A robot's shoulder turns 170° each way on its base, and must then meet an end stop that works in both directions. We need the loose piece that passes the blow from a pin to a buffer.

It lives in a ring groove in the fixed neck, between radii 57.5 and 70.5 and 16 deep from the rim. Two urethane strips, 12 high, lie on the groove's floor; their near ends are at 14.5° either side of your part's centre line. The turning shoulder passes 3 above the rim. From it hangs a hardened pin, 12 across, at radius 64, whose tip runs 3.3 below the rim. At 170° the pin's centre is 10° from your centre line and must not touch yet; contact should follow within about 2°.

In a runaway the pin brings 3.4 kN, and your part slides some 45 mm along the groove as a strip shortens. Greased, indoors, 1,500 a year.

Pin and strip work at different heights, so the piece is an upturned T: a wide foot between the strips and a narrow tooth in the pin's path.

The foot is 30 wide and 11.5 high, just under the strips' tops, so the pin passes over them and meets only the tooth. The tooth is 8 wide. Contact comes when the pin's centre is 4 + 6 = 10 mm off the centre line, which is 9.0° at radius 64, or 171° of turn. At 18.5 overall the top stays 0.5 below the shoulder, which keeps the piece in its groove.

It is 10 thick with flat faces. With 0.7 clearance at the inner wall, its outer corners reach √(68.2² + 15²) = 69.8, so it slides freely inside 70.5.

With 3.4 kN near the tooth's top, 6 mm above its root, bending is 3,400 × 6 / (10 × 8² / 6) = 191 MPa. The pin touches along a short line, so I use 450 HB wear plate, laser cut and blackened, with 1 mm corner radii.

CAD program (CadQuery, mm):

```python
"""Stop dog, drawn lying flat: x runs along the groove from the centre line, y up from the groove's floor, and z outward from the face at the inner wall."""

import cadquery as cq

NECK_TOP = 260
SHOULDER_Z = 263
DOG_T, DOG_TOOTH, DOG_FOOT, DOG_PLAY = 10, 8, 30, 0.5
STOP_DEEP, BUFFER_H = 4, 12
CORNER_R = 1

foot, tooth, low = DOG_FOOT / 2, DOG_TOOTH / 2, BUFFER_H - DOG_PLAY
high = low + STOP_DEEP + SHOULDER_Z - NECK_TOP  # the shoulder runs just over the tooth, and keeps the dog in its pocket
half = [(foot, 0), (foot, low), (tooth, low), (tooth, high)]

result = (
    cq.Workplane("XY")
    .polyline(half + [(-u, v) for u, v in reversed(half)])
    .close()
    .extrude(DOG_T)
    .edges("|Z")
    .fillet(CORNER_R)
)
```
